A greenhouse robot sprays through a fixed nozzle that hangs below its electronics deck, and this part holds nozzle and valve there. Take the nozzle's level axis and the back of its 16 mm shoulder as datum. The deck's underside is 79 mm above the axis, with two 4.5 mm holes 18 mm inboard of the shoulder and 11 mm to either side. Behind sits a solenoid valve, 26 mm square and 30 long, with an M10 outlet that the nozzle's stem screws into and M3 threads on an 18 mm square. Someone changing the spray tip may push inward with 50 N. Five a year; fertiliser drips on it.

An angle does the job: one leg hangs down between nozzle and valve, and one flange lies against the deck. It is laser-cut from 3 mm 5052-H32, bent once and anodised.

The leg has an 11 mm hole for the M10 stem, so the nozzle's 16 mm shoulder still seats on metal and clamps the plate against the valve. Two M3 screws on a diagonal keep the valve from turning when the nozzle is unscrewed.

The flange reaches 30 mm inward and carries two M4 clinch nuts, so the deck screws go in from above without a spanner below. The 50 N push acts 77.5 mm below the flange and gives 3.9 N m. At the row of nuts 29 mm of the 40 mm width is left, and the stress is 88 MPa, under half the yield.

The model, in CadQuery:

```python
"""Nozzle bracket. Hangs under the deck, and carries the valve with the nozzle."""

import cadquery as cq


def grid(across, along, centre=(0, 0)):
    return list(dict.fromkeys((centre[0] + i * across / 2, centre[1] + j * along / 2) for j in (-1, 1) for i in (-1, 1)))


CLEAR = {3: 3.4, 4: 4.5, 5: 5.5, 6: 6.6, 8: 9}  # clearance holes, ISO 273 medium
CLINCH_HOLE = {3: 4.2, 4: 5.4, 5: 6.4, 6: 8.7}
plate_t = 3
hatch_z = 451
nozzle_thread = 10
deck_z = 530
nozzle_bracket_r = 4
valve_holes = grid(18, 18)
nozzle_bracket_w, nozzle_bracket_flange, nozzle_bracket_holes = 40, 30, grid(22, 0, (0, 18))

nozzle_bracket_top = deck_z - hatch_z
nozzle_bracket_section = [
    (0, -nozzle_bracket_w / 2),
    (plate_t, -nozzle_bracket_w / 2),
    (plate_t, nozzle_bracket_top - plate_t),
    (nozzle_bracket_flange, nozzle_bracket_top - plate_t),
    (nozzle_bracket_flange, nozzle_bracket_top),
    (0, nozzle_bracket_top),
]

bracket = (
    cq.Workplane("XZ")
    .polyline(nozzle_bracket_section)
    .close()
    .extrude(nozzle_bracket_w / 2, both=True)
    .edges(cq.selectors.NearestToPointSelector((plate_t, 0, nozzle_bracket_top - plate_t)))
    .fillet(nozzle_bracket_r)
    .edges(cq.selectors.NearestToPointSelector((0, 0, nozzle_bracket_top)))
    .fillet(nozzle_bracket_r + plate_t)
)

bracket = (
    bracket.copyWorkplane(cq.Workplane("YZ"))
    .circle((nozzle_thread + 1) / 2)
    .pushPoints(valve_holes[::3])
    .circle(CLEAR[3] / 2)
    .cutBlind(plate_t)
)

bracket = (
    bracket.copyWorkplane(cq.Workplane("XY"))
    .pushPoints([(y, x) for x, y in nozzle_bracket_holes])
    .circle(CLINCH_HOLE[4] / 2)
    .cutBlind(nozzle_bracket_top)
)

result = bracket
```
